One side of a crawler's tilting camera hangs on this short shaft, which also turns the camera through a slip clutch set to 0.8 N m; 150 a year. Distances run outward from the camera's side: its wall, of aluminium 6061-T6, is 5.5 mm thick with a 9 mm hole, the fork holds a 10.7 x 1.5 O-ring in a 13.4 mm bore from 1.5 to 3.5 mm and a 10 x 15 x 4 bearing from 3.5 to 7.5 mm, and a lid closes the space at 14.4 mm. The clutch stacks up from 7.7 mm: a 0.8 mm plate, a gear web of 1.8 mm with an 8 mm bore that runs free, a second plate, a disc spring 0.7 mm high that presses with 410 N, and a 2 mm nut, M8 x 0.75; the plates must turn with the shaft, and sewage reaches the O-ring.

Each neighbour gets its own step, and beyond the camera's wall the steps shrink outward, so that bearing and clutch go on from one end. I turn it from 316 bar, because the O-ring's track is wet.

The inner end is 9.02 mm, for a press fit in the camera's wall. An end of 9.06 mm would be too tight: it is 0.06 mm over the hole, and the aluminium yields from about 0.03 mm. 0.02 mm stays clear of yield and still grips with about 5 N m, against the clutch's 0.8 N m. An 11 mm land follows. It is the shoulder for the wall on one side and for the bearing on the other, and between them it is the O-ring's track, which squeezes the 1.5 mm cord into 1.2 mm. Then come the 10 mm bearing seat and a 7.97 mm end for the clutch. The step between these two backs the first plate.

A flat 3.3 mm from the centre runs along the whole clutch end and drives both plates, while the gear turns on what is left round.

The thread starts at 11.7 mm, under the disc spring and past the second plate. So that plate bears on a full flat and not on thread crests. The end stays 0.3 mm clear of the lid.

The model, in build123d:

```python
"""Drive trunnion. z runs outward from the camera's middle; the camera's side is at z = 22.5."""

from build123d import *

TIGHT = 0.008  # of a bearing's seat: k5 on a shaft, N6 in a housing
HEAD_GEAR_W = 3.5
HEAD_MOTOR_SHAFT = 11
CLUTCH_T = 0.8
CHEEK_X = 23
CHEEK_FLOOR = 30
CAMERA_X = 22.5
CAMERA_ROOM = (34, 44)


def chamfered(points):
    """The corners of an outline; a third number in a point chamfers that corner."""
    corners = []
    for before, here, after in zip(points[-1:] + points[:-1], points, points[1:] + points[:1]):
        spot = Vector(*here[:2])
        corners += [spot + (Vector(*other[:2]) - spot).normalized() * here[2] for other in (before, after)] if len(here) > 2 else [spot]
    return corners


def outline(points):
    corners = chamfered(points)
    face = Face(Wire.make_polygon(corners))
    return face if face.normal_at().Z > 0 else Face(Wire.make_polygon(corners[::-1]))


def turn(profile):
    """Revolves a profile of radius and height about z."""
    revolve(Plane.XZ * outline(profile), Axis.Z)


TILT_GEAR_X = CHEEK_X + HEAD_MOTOR_SHAFT - HEAD_GEAR_W
TILT_WEB = (0.5, 2.3)
TILT_PLATES_X, TILT_SPRING = (TILT_GEAR_X + TILT_WEB[0] - CLUTCH_T, TILT_GEAR_X + TILT_WEB[1]), (8.2, 16, 0.6, 0.7)
TILT_SPRING_X = TILT_PLATES_X[1] + CLUTCH_T
TILT_NUT_X = TILT_SPRING_X + TILT_SPRING[3]
TILT_NUT_T = 2
TRUNNION_FLAT = 3.3
TRUNNION_END = TILT_NUT_X + TILT_NUT_T + 0.3
TILT_BEARING_X = CHEEK_FLOOR - 4
TRUNNION_R = 5 + TIGHT / 2
TRUNNION = [(4.51, CAMERA_ROOM[0] / 2, 0.4), (4.51, CAMERA_X), (5.5, CAMERA_X), (5.5, TILT_BEARING_X, 0.2), (TRUNNION_R, TILT_BEARING_X)]
DRIVE_TRUNNION = [(0, CAMERA_ROOM[0] / 2), *TRUNNION, (TRUNNION_R, TILT_PLATES_X[0], 0.2), (3.985, TILT_PLATES_X[0]), (3.985, TRUNNION_END, 0.3), (0, TRUNNION_END)]

with BuildPart() as trunnion:
    turn(DRIVE_TRUNNION)
    with Locations((TRUNNION_FLAT + 5, 0, TILT_PLATES_X[0] + 5)):
        Box(10, 20, 10, mode=Mode.SUBTRACT)

result = trunnion.part
```
